The left wing of a bird about 25 mm long flaps some 25 degrees, up to five times a second, above a flat on the bird's flank. It is carried by a 0.4 mm wire axle; the datum is the point where the axle is 0.3 mm clear of that flat, and from there the axle goes on for 0.7 mm, leaning 41 degrees from the flat's normal toward the wing's lower edge. When the bird lies in its box, there is 1.3 mm of room outward from the datum, which must also hold a layer of feathers about 0.2 mm thick; each year 12 are made.

With 1.3 mm of room and 0.2 mm of feathers, the wing can be about 1 mm thick. I make it flat underneath, so that it lies close to the body, and rounded outside, 0.95 mm at its thickest. It is 12.2 mm long and 4.5 mm high near the shoulder, and runs out to a thin tip, which keeps the mass low where it swings furthest.

The axle sits 1.2 mm behind the front end, so nearly the whole wing moves. Its hole is 0.45 mm, with room for glue round the wire. As it leaves the rounded face at a steep slant, I first cut a 0.8 mm spot face square to the axle, 0.7 mm along it from the flat underside. The drill starts true there, the wire ends level with it, and the feathers cover it.

Flat right up to its front end, the wing would strike the body before the end of its stroke. Its front end lies ahead of the slanted axle and dips as the tip rises: at 25 degrees by 1.2 x sin 41° x sin 25° = 0.33 mm, and at its upper corner by 0.35 mm, where there is only 0.3 mm. So the underside has a bevel, 0.15 mm deep at the front end and running out 0.9 mm behind it, which leaves about 0.1 mm clear and the front end 0.15 mm thick.

C360 brass can be carved this thin without tearing. The wing is milled from sheet on tape, drilled on an angle plate, bevelled with a file and painted.

CAD program (FreeCAD, mm):

```python
"""Left wing. The origin is at the front end, level with the flat underside: X toward the tip, Y toward the upper edge, Z outward. The brief's datum lies at (1.2, 0, 0)."""

import math
import FreeCAD as App
import Part
from FreeCAD import Vector


def polar(centre, radius, angle):
    return centre[0] + radius * math.cos(math.radians(angle)), centre[1] + radius * math.sin(math.radians(angle))


O = (0, 0)
SEAM = 0.05
BIRD_FULL = 2.3
WING_ROWS = [(0, -0.4, 0.4, 0.3), (0.6, -1.5, 1.3, 0.65), (2.4, -2.4, 2.1, 0.95), (5, -2.1, 2.1, 0.95), (8, -1.3, 1.4, 0.8), (11, -0.5, 0.6, 0.55), (12.2, -0.15, 0.25, 0.3)]
WING_ROOT = Vector(-4.3, 6.3, 3.15)
WING_LEAN = (0.19, 0.08)
WING_DROOP = 0.15
WING_AXLE = 1.2
WING_TILT = 35
WING_WIRE = 0.4
SPOT_D = 0.8
WING_SPOT = 0.7
WING_BEVEL = (0.9, 0.15)  # length, and depth at the front end
WING_X = Vector(1, -WING_DROOP, WING_LEAN[1] * WING_DROOP - WING_LEAN[0])
WING_Z = Vector(*WING_LEAN, 1)
WING_PLANE = App.Placement(WING_ROOT, App.Rotation(WING_X, WING_Z.cross(WING_X), WING_Z, "ZXY"))
WING_AXIS = Vector(0, -math.sin(math.radians(WING_TILT)), math.cos(math.radians(WING_TILT)))


def rod(start, way, d, length):
    return Part.makeCylinder(d / 2, length, start, way)


def even(rows, count=30):
    """Rows at even steps, on curves that pass through the given ones without overshoot."""
    steps = [math.hypot(b[0] - a[0], max(abs(v - u) for u, v in zip(a[1:], b[1:]))) for a, b in zip(rows, rows[1:])]
    rates = [[(v - u) / h for u, v in zip(a, b)] for a, b, h in zip(rows, rows[1:], steps)]
    slopes = [rates[0], *([2 * p * q / (p + q) if p * q > 0 else 0 for p, q in zip(a, b)] for a, b in zip(rates, rates[1:])), rates[-1]]
    out = []
    for i in range(count):
        s, k = i * sum(steps) / (count - 1), 0
        while k < len(steps) - 1 and s > steps[k]:
            s, k = s - steps[k], k + 1
        t, h = s / steps[k], steps[k]
        out.append([(1 + 2 * t) * (1 - t) ** 2 * a + t * (1 - t) ** 2 * h * p + t * t * (3 - 2 * t) * b + t * t * (t - 1) * h * q for a, b, p, q in zip(rows[k], rows[k + 1], slopes[k], slopes[k + 1])])
    return out


def skin_point(row, angle):
    """A point round a row: angle 0 at the upper edge, 90 on the outer face, 180 at the lower edge."""
    x, low, high, wide = row
    c, s = polar(O, 1, angle)
    full = (abs(c) ** BIRD_FULL + abs(s) ** BIRD_FULL) ** (-1 / BIRD_FULL)
    return Vector(x, (low + high) / 2 + (high - low) / 2 * full * c, wide * full * s)


def half_loft(rows):
    """The half of a smooth body that lies above z = 0."""
    sections = []
    for row in even(rows):
        p = [skin_point(row, 15 * k) for k in range(13)]
        curve = Part.BSplineCurve()
        curve.interpolate(Points=p, Parameters=[float(k) for k in range(13)])
        sections.append(Part.Wire([curve.toShape(), Part.LineSegment(p[-1], p[0]).toShape()]))
    return Part.makeLoft(sections, True, False, False, 8)


WING_HOLE = Vector(WING_AXLE, 0, 0), WING_PLANE.Rotation.inverted().multVec(WING_AXIS)


def make_left_wing():
    wing = half_loft(WING_ROWS)
    # the front end dips toward the body as the tip rises
    length, depth = WING_BEVEL
    corners = [Vector(-length, -3, 2 * depth), Vector(3 * length, -3, -2 * depth), Vector(-length, -3, -2 * depth)]
    bevel = Part.Face(Part.makePolygon(corners + corners[:1])).extrude(Vector(0, 6, 0))
    wing = wing.cut(bevel)
    wing = wing.cut(rod(WING_HOLE[0] + WING_HOLE[1] * WING_SPOT, WING_HOLE[1], SPOT_D, 2))
    return wing.cut(rod(WING_HOLE[0] - WING_HOLE[1], WING_HOLE[1], WING_WIRE + SEAM, 4))


result = make_left_wing()
Part.show(result)
```
